- Carries current from a control wire's screw into a motor contactor. Two serve a 10 A signalling contact and two the coil, all one shape: 400,000 a year.
- Datum: the screw axis, measuring inward.
- Screw: M3.5 × 0.6, tightened to 1.2 N m. Its 7 mm washer clamps wires up to 2.5 mm² on both sides.
- Contact tip, 3.5 mm across, at 22.5 mm on the washer's side. On the coil, a lead is soldered there instead.
- Signalling section: a 2.4 mm wall starts at 3.9 mm and a 2 mm rib at 11.3 mm. Their slots are 1.7 mm high and end 2.15 and 3.95 mm beside the centre line. A shelf below, from 2.7 to 5.8 mm, takes the screwdriver's push.
- Coil pocket: 8 mm wide, with lugs 4.4 mm apart from 3.8 to 6.4 mm and a 5.3 mm hole under the screw.
- Outward limit: 3.7 mm.

One strip has to fit two different seats, carry 10 A and hold a screw thread.

It is stamped from 1.5 mm brass, which conducts well and can be drawn into a collar. Silver plating follows once any tip is welded on.

- **Thread:** 1.2 N m on M3.5 gives about 1.2 / (0.2 × 0.0035) = 1,700 N. A collar drawn 1.3 mm out of the sheet makes the thread 2.8 mm long, so shear is 1,700 / (π × 3.5 × 2.8) = 55 MPa. The sheet alone would see about 103 MPa. At 5 mm across, the collar enters the coil's hole and clears the shelf.
- **Neck:** 4 mm wide and 3 mm long, it drops into the wall slot or between the lugs. Its shoulders keep the strip from being pulled out lengthwise, but with 0.2 to 0.3 mm of play each way they only back up closer stops. On the coil the collar locates it in the hole, within 0.15 mm. In the signalling section the shelf stops the collar after 0.2 mm inward, and the outward limit stops the end after 0.1 mm. It is the narrowest section: 10 A / 6 mm² = 1.7 A/mm².
- **Width:** 7.6 mm backs the whole washer and still enters the 8 mm pocket.

The model, in build123d:

```python
"""Short strip. The screw axis is at y = 32.3 and inward is toward -y; the washer's side is the top, z = 1.5."""

from build123d import *

PLAY = 0.3
BOTH = (-1, 1)
NO_Y = 32.3
STRIP_W, STRIP_T, STRIP_START, STRIP_END, NECK_W, NECK_Y = 7.6, 1.5, 7, 3.6, 4, (25.7, 28.7)
CONTROL_D = 3.5
COLLAR_D, COLLAR_H = CONTROL_D + STRIP_T, 1.3  # drawn out of the strip for the thread
screw_y = NO_Y

with BuildPart() as strip:
    with BuildSketch():
        with Locations((0, (STRIP_START + screw_y + STRIP_END) / 2)):
            RectangleRounded(STRIP_W, screw_y + STRIP_END - STRIP_START, 0.8)
        with Locations(*[(s * (NECK_W + STRIP_W) / 2, sum(NECK_Y) / 2) for s in BOTH]):
            RectangleRounded(STRIP_W, NECK_Y[1] - NECK_Y[0], PLAY, mode=Mode.SUBTRACT)
    extrude(amount=STRIP_T)
    with Locations((0, screw_y)):
        Cylinder(COLLAR_D / 2, 2 * COLLAR_H)
        Hole(CONTROL_D / 2)

result = strip.part
```
